A wafer pod's door needs a flat underside that also carries its latch; 5,000 a year. Measure from the latch hub's axis and the door's underside. The door body's wall, 203.7 x 195.7 mm at its foot with 15 mm corners, starts 2 mm up. Its blind bosses end 4.5 mm up at (±39, 0), (±24, ±33.5) and (±81, ±68). Sockets of 10.3 x 11.5 mm pointing at the hub come through at (-66, ±68) and (80, 0). The hub turns 70 degrees on a 39.6 mm journal and presses down with up to 60 N inside a 50 mm circle. Its 4.6 mm wide notches at radius 31 mm need stops at 45 and 225 degrees. Its two sprung 3 mm noses, at radius 30.8 mm and 110 and 290 degrees when latched, must be held at both ends of the turn, lifting 0.9 mm between. Two latch plates slide 6.5 mm along x, undersides 6 mm up, arms between y = 35 and 61 mm on both sides. Their fingers pass through 27.2 mm wide windows, open at the foot, in the door's walls at x = ±102 mm. To latch, the plates also rock 4.5 degrees about x = ±83 mm, which lowers the fingers' undersides to about 4.5 mm in the windows. Static must drain.

The part is a plate with many small features on one face, so I mould it in dissipative polycarbonate. It is 2 mm thick and 203.6 x 195.6 mm, so it doesn't stand out beyond the door's wall. The underside is flat; everything else stands up along the pull.

A 40 mm hole is the hub's bearing, and the plate round it takes the 60 N. Six of the ten screws therefore stand about 40 mm from the axis. Each screw head sinks into a 2.7 mm deep cup that rises to meet its boss, so the heads stay clear of the port.

Two 4 mm posts stop the hub. Four round-nosed posts hold its spring noses, two for each end of the turn, placed so that the noses rest unbent behind them.

The latch plates slide on four round-topped ribs at x = ±83 mm, which end 0.2 mm below them. Low sills close the foot of the finger windows. The three socket openings leave about 0.3 mm all round.

The part in build123d (millimetres):

```python
"""Door cover."""

from math import acos, degrees
from build123d import *

RIB_DRAFT = 0.5
EDGE_R = 0.8
PLAY = 0.2
UP = (Align.CENTER, Align.CENTER, Align.MIN)
CLEAR_3 = 3.4
RIB_T = 1.5
DOOR_X = 204
DOOR_Y = 196
DOOR_R = 15
DOOR_T = 2.5
POST_X = -66
POST_Y = 68
RIB_X = 24
RIB_YS = (33.5, 55, 68)
SILL_H = 2
COVER_T, CUP_D, CUP_BORE, CUP_Z, HEAD_Z = 2, 10, 6.4, 4.5, 2.7
GUIDE_BOSS_X = 39
COVER_SCREWS = [(s * GUIDE_BOSS_X, 0) for s in (1, -1)]
COVER_SCREWS += [(sx * x, sy * y) for x, y in ((RIB_X, RIB_YS[0]), (81, RIB_YS[2])) for sx in (1, -1) for sy in (1, -1)]
REGISTERS = [(POST_X, POST_Y), (POST_X, -POST_Y), (80, 0)]
REGISTER_BOSS_D = 10.6
REGISTER_FLOAT = 1.2
LATCH_TURN = 70
HUB_R = 31
HUB_T = 2
JOURNAL_D = 40
STOP_D = 4
STOP_ANGLE = 45
DETENT_L = 21
DETENT_Y = 29
DETENT_D = 3
DETENT_LIFT = 0.9
DETENT_LEAD = 45
DETENT_NOSE = Vector(-DETENT_L / 2, DETENT_Y)
LEAD_NORMAL = Vector(0, 1).rotate(Axis.Z, DETENT_LEAD)
PLATE_Z = 6
ARM_Y = 48
FINGER_W = 10
FINGER_GAP = 6
ARM_W = 2 * FINGER_W + FINGER_GAP
FULCRUM_X = 83
SUPPORT_T = 2
SUPPORT_L = 24


def level(z):
    return Plane.XY.offset(z)


def at_height(shapes, z):
    return shapes.filter_by(Plane.XY).filter_by_position(Axis.Z, z - 0.01, z + 0.01)


def rounded(x, y, r, grow=0, mode=Mode.ADD):
    """A rounded rectangle, grown all round."""
    return RectangleRounded(x + 2 * grow, y + 2 * grow, r + grow, mode=mode)


def register_slots(width):
    """Three slots that point at the hub, so that shrinkage and warmth neither bind the door nor shift it."""
    with BuildSketch() as slots:
        for place in map(Vector, REGISTERS):
            SlotCenterPoint(place, place + place.normalized() * REGISTER_FLOAT / 2, width)
    return slots.sketch


def supports(root_z, crest_z):
    """Four round-topped ribs on which the latch plates slide and rock."""
    with BuildPart() as ribs:
        with BuildSketch(level(root_z)):
            with GridLocations(2 * FULCRUM_X, 2 * ARM_Y, 2, 2):
                Rectangle(SUPPORT_T, SUPPORT_L)
        extrude(amount=crest_z - root_z, taper=RIB_DRAFT)
        fillet(at_height(ribs.edges(), crest_z).filter_by(lambda e: e.length > SUPPORT_T), EDGE_R)
    return ribs.part


nose_r = DETENT_NOSE.length
post_r = nose_r + DETENT_D - DETENT_LIFT
nose_angle = Vector(1, 0).get_angle(DETENT_NOSE)
touch = degrees(acos((nose_r ** 2 + post_r ** 2 - DETENT_D ** 2) / (2 * nose_r * post_r)))
lead_touch = 90 + DETENT_LEAD - nose_angle - degrees(acos((DETENT_NOSE.dot(LEAD_NORMAL) + DETENT_D) / post_r))
with BuildPart() as cover:
    with BuildSketch():
        rounded(DOOR_X, DOOR_Y, DOOR_R, -PLAY)
        Circle(JOURNAL_D / 2, mode=Mode.SUBTRACT)
        add(register_slots(REGISTER_BOSS_D + 2 * PLAY), mode=Mode.SUBTRACT)
    extrude(amount=COVER_T)
    # Hub stops, and the posts behind which the detents drop, latched and unlatched
    with BuildSketch(level(COVER_T)):
        with PolarLocations(HUB_R, 2, STOP_ANGLE):
            Circle(STOP_D / 2)
        for turn in (lead_touch, LATCH_TURN - touch):
            with PolarLocations(post_r + DETENT_D / 2, 2, nose_angle + turn):
                SlotCenterToCenter(DETENT_D, DETENT_D)
    extrude(amount=HUB_T + PLAY)
    # Lower plate supports and the sills of the finger windows
    add(supports(COVER_T, PLATE_Z - PLAY))
    with Locations(level(COVER_T)), GridLocations(DOOR_X - DOOR_T - 2 * PLAY, 2 * ARM_Y, 2, 2):
        Box(RIB_T, ARM_W, SILL_H, align=UP)
    # Cups that sink the screw heads
    with Locations(level(COVER_T)), Locations(*COVER_SCREWS):
        Cylinder(CUP_D / 2, CUP_Z - COVER_T, align=UP)
    with Locations(*COVER_SCREWS):
        Cylinder(CUP_BORE / 2, HEAD_Z, align=UP, mode=Mode.SUBTRACT)
        Hole(CLEAR_3 / 2)

result = cover.part
```
